- Keeps insects and grass out of the cooling vents of a drone's hub, and lets air through.
- It lies on a level nylon shelf inside the hub, over a row of six openings. Each is 7 mm along the row and 9 mm across, at 11 mm pitch.
- Datum: the middle of the row. The shelf reaches 34 mm to each end, 8.4 mm toward the hub's centre and 9 mm toward the wall.
- No load but the air stream and vibration. Damp, -10 to 45 °C.
- Two per hub, 4,000 a year; it must cost next to nothing.

A single strip over all six openings is quicker to place than six patches. I cut it from polyester mesh fabric, 0.5 mm thick, which damp doesn't harm, on a steel-rule die. Its holes are about 1 mm wide, which stops flies and grass; between threads of 0.25 mm they leave 64% of the area open to the air.

The openings span 62 mm by 9 mm. The strip is 66 × 15 mm, so it has 2 mm to bond at each end, at least 2.5 mm along each side, and the 4 mm bars between the openings as well. It still lies inside the shelf all round. The corners have a 2 mm radius, so that no sharp point starts to peel. It is glued down, since there is no load that would call for a frame or screws.

The model, in build123d:

```python
"""Vent mesh, drawn as a plain sheet. Its origin lies on the shelf, 0.5 mm from the row's middle toward the hub's centre."""

from build123d import *

VENTS = 6
VENT_PITCH = 11
VENT_RIB = 2
MESH_T = 0.5


def outline(points, radius=0, on=Plane.XY):
    """A polygon, its corners rounded by one radius or by one each."""
    radii = list(zip(points, radius if isinstance(radius, list) else [radius] * len(points)))
    anticlockwise = sum(a[0] * b[1] - a[1] * b[0] for a, b in zip(points, points[1:] + points[:1])) > 0
    with BuildSketch(on) as sketch:
        Polygon(*(points if anticlockwise else points[::-1]), align=None)
        for size in sorted({r for _, r in radii if r}):
            fillet([sketch.vertices().sort_by_distance(p)[0] for p, r in radii if r == size], size)
    return sketch.sketch


def oblong(x0, x1, y0, y1, radius=0, on=Plane.XY):
    return outline([(x0, y0), (x1, y0), (x1, y1), (x0, y1)], radius, on)


VENT_HALF = (VENTS * VENT_PITCH - VENT_RIB) / 2

with BuildPart() as mesh:
    extrude(oblong(-VENT_HALF - 1, VENT_HALF + 1, -7.5, 7.5, 2), MESH_T)

result = mesh.part
```
